This is the visible face of a 24-port rack panel, and it bolts to the rack. Datum: middle of the face, x right, z up, y rearward.

- Rack: M6 screws at x ±232.55, z ±15.875. Width 482.6 ± 0.4 mm; panels repeat every 44.45 mm with at least 0.5 mm gap. Behind the ears, stay within 450 mm.
- Jack noses, 14.5 mm wide, sweep z −8.4 to +8.5 during fitting. Six at 17.5 mm pitch about each of x ±53.75 and ±161.25.
- A plated steel channel, 40 mm high and open to the front, sits behind, its front edges at y 2. The plate must hold it both ways in y. Its folds have openings 10.8 mm long, front edges at y 7.5: seven on top at 66.5 mm pitch about x +1, one below at x −1.
- Two earth studs, 5 mm thick with a 6.5 mm foot and tapped M3, are welded to the plate's back at x ±196.25, z −14.25 before coating, their ends masked. They reach the channel's latch wall at y 8.5, where M3 screws clamp and bond it.

A plug loads the channel with 50 N in or out. Indoors; light grey face; 50,000 a year.

The plate has to pass the jacks, fit the rack and grip the channel with no loose parts beyond those of the two earth points. It is 1.5 mm DC01 from a progressive die, then powder coated. At 43.5 mm high it finishes at 43.66 mm, leaving a 0.79 mm gap.

The ports are 15 x 17.5 mm, so 0.08 mm of powder leaves 14.84 x 17.34 mm for the nose's sweep. Webs of 2.5 mm remain between them.

Two flanges, 444 mm long, stiffen the face and enclose the channel with 0.25 mm a side before coating. Notches at their ends free the folds from the ears. The channel's edges seat in these folds, which stops it forward.

To stop it rearward, lanced tongues 12.5 x 2.4 mm are pressed 1.7 mm inward after coating, with their front edges at y 7.5. The 12.3 mm flange depth leaves 2.4 mm of metal behind them. One tongue is enough below, as the earth screws hold the channel's ends there.

CAD program (FreeCAD, mm):

```python
"""Front plate. Origin: middle of the face. Once the carrier is in, the tongues are staked down behind its flanges."""

import FreeCAD as App
import Part
from FreeCAD import Vector

PANEL_T = 1.5  # front plate and jack carrier
BEND_R = 1.0  # inside every fold
PANEL_BEND = BEND_R + PANEL_T
CORNER_R = 0.75  # punched corners
PANEL_W, PANEL_H = 482.6, 43.5  # 43.66 high over the powder
RACK_X, RACK_Z = 465.1, 31.75
EAR_SLOT_L, EAR_SLOT_W = 11.3, 6.8
EAR_R = 3.0
BODY_W, FLANGE_D = 444.0, 12.3
NOTCH_W, NOTCH_D = 2.4, 3.3
LOCKS, LOCK_PITCH = 7, 66.5
LOCK_L, LOCK_W, LOCK_DEPTH = 12.5, 2.4, 1.7  # the narrow slots: lanced tongues, staked down into the carrier
GROUPS, GROUP_PITCH = 4, 107.5
PORTS, PORT_PITCH = 6, 17.5
PORT_W, PORT_H = 15.0, 17.5  # before the powder; the nose rises 0.9 as the jack swings in
PORT_R = 0.3
WALL_Y = 8.5  # from the face to the front of the latch wall


def row(count, pitch):
    return [(i - (count - 1) / 2) * pitch for i in range(count)]


PORT_XS = [group + port for group in row(GROUPS, GROUP_PITCH) for port in row(PORTS, PORT_PITCH)]
LOCK_XS = {1: row(LOCKS, LOCK_PITCH), -1: [0]}  # top and bottom flange; at the bottom the earth studs hold the ends
LOCK_Y = WALL_Y - BEND_R  # rear stop: a tongue's front, tight behind the carrier's flange


def edges_along(shape, axis):
    """The straight edges of a shape that run parallel to axis."""
    return [
        e
        for e in shape.Edges
        if isinstance(e.Curve, Part.Line) and abs(e.Curve.Direction.dot(axis)) > 0.999999
    ]


def flange(length, t, height):
    """Edge flange along x: it leaves a sheet (y = 0 to t) upward at z = 0 and turns toward +y, to y = height."""
    bend = BEND_R + t
    section = Part.makePlane(length, t, Vector(-length / 2, 0, 0))
    fold = section.revolve(Vector(0, bend, 0), Vector(-1, 0, 0), 90)
    leg = Part.makeBox(length, height - bend, t, Vector(-length / 2, bend, BEND_R))
    corners = [e for e in edges_along(leg, Vector(0, 0, 1)) if e.CenterOfMass.y > height - 0.1]
    leg = leg.makeFillet(CORNER_R, corners)
    return fold.fuse(leg)


def lanced_flange(xs, sink):
    """A flange of the front plate, with a tongue at each x whose tip lies sink deep."""
    edge = flange(BODY_W, PANEL_T, FLANGE_D)
    outline = Part.makePolygon([
        Vector(-LOCK_L / 2, LOCK_Y, 0),
        Vector(LOCK_L / 2, LOCK_Y, -sink),
        Vector(LOCK_L / 2, LOCK_Y, 0),
        Vector(-LOCK_L / 2, LOCK_Y, 0),
    ])
    wedge = Part.Face(outline).extrude(Vector(0, LOCK_W, 0))
    for x in xs:
        edge = edge.fuse(wedge.translated(Vector(x, 0, BEND_R)))
        edge = edge.cut(wedge.translated(Vector(x, 0, PANEL_BEND)))
    return edge.translated(Vector(0, 0, PANEL_H / 2 - PANEL_BEND))


sink = LOCK_DEPTH

top = lanced_flange(LOCK_XS[1], sink)
bottom = lanced_flange(LOCK_XS[-1], sink).rotated(Vector(0, 0, 0), Vector(0, 1, 0), 180)

# room for a flange, with a round-ended notch at each end
fold_z = PANEL_H / 2 - PANEL_BEND
notch_z = PANEL_H / 2 - NOTCH_D
arc_z = notch_z + NOTCH_W / 2
inner, middle, outer = BODY_W / 2, BODY_W / 2 + NOTCH_W / 2, BODY_W / 2 + NOTCH_W
relief_wire = Part.Wire([
    Part.LineSegment(Vector(-outer, 0, PANEL_H / 2), Vector(-outer, 0, arc_z)).toShape(),
    Part.Arc(Vector(-outer, 0, arc_z), Vector(-middle, 0, notch_z), Vector(-inner, 0, arc_z)).toShape(),
    Part.LineSegment(Vector(-inner, 0, arc_z), Vector(-inner, 0, fold_z)).toShape(),
    Part.LineSegment(Vector(-inner, 0, fold_z), Vector(inner, 0, fold_z)).toShape(),
    Part.LineSegment(Vector(inner, 0, fold_z), Vector(inner, 0, arc_z)).toShape(),
    Part.Arc(Vector(inner, 0, arc_z), Vector(middle, 0, notch_z), Vector(outer, 0, arc_z)).toShape(),
    Part.LineSegment(Vector(outer, 0, arc_z), Vector(outer, 0, PANEL_H / 2)).toShape(),
    Part.LineSegment(Vector(outer, 0, PANEL_H / 2), Vector(-outer, 0, PANEL_H / 2)).toShape(),
])
relief = Part.Face(relief_wire).extrude(Vector(0, PANEL_T, 0))

slot_x, slot_r = (EAR_SLOT_L - EAR_SLOT_W) / 2, EAR_SLOT_W / 2
slot_wire = Part.Wire([
    Part.LineSegment(Vector(-slot_x, 0, -slot_r), Vector(slot_x, 0, -slot_r)).toShape(),
    Part.Arc(Vector(slot_x, 0, -slot_r), Vector(EAR_SLOT_L / 2, 0, 0), Vector(slot_x, 0, slot_r)).toShape(),
    Part.LineSegment(Vector(slot_x, 0, slot_r), Vector(-slot_x, 0, slot_r)).toShape(),
    Part.Arc(Vector(-slot_x, 0, slot_r), Vector(-EAR_SLOT_L / 2, 0, 0), Vector(-slot_x, 0, -slot_r)).toShape(),
])
ear_slot = Part.Face(slot_wire).extrude(Vector(0, PANEL_T, 0))
ear_slots = [ear_slot.translated(Vector(x, 0, z)) for x in row(2, RACK_X) for z in row(2, RACK_Z)]

port = Part.makeBox(PORT_W, PANEL_T, PORT_H, Vector(-PORT_W / 2, 0, -PORT_H / 2))
port = port.makeFillet(PORT_R, edges_along(port, Vector(0, 1, 0)))
ports = [port.translated(Vector(x, 0, 0)) for x in PORT_XS]

plate = Part.makeBox(PANEL_W, PANEL_T, PANEL_H, Vector(-PANEL_W / 2, 0, -PANEL_H / 2))
plate = plate.makeFillet(EAR_R, edges_along(plate, Vector(0, 1, 0)))
plate = plate.cut(relief)
plate = plate.cut(relief.mirror(Vector(0, 0, 0), Vector(0, 0, 1)))
ear_corners = [
    e
    for e in edges_along(plate, Vector(0, 1, 0))
    if abs(e.CenterOfMass.z) > PANEL_H / 2 - 0.1 and abs(e.CenterOfMass.x) < RACK_X / 2
]
plate = plate.makeFillet(CORNER_R, ear_corners)
plate = plate.cut(ear_slots + ports)
plate = plate.fuse(top).fuse(bottom).removeSplitter()

result = plate
Part.show(result)
```
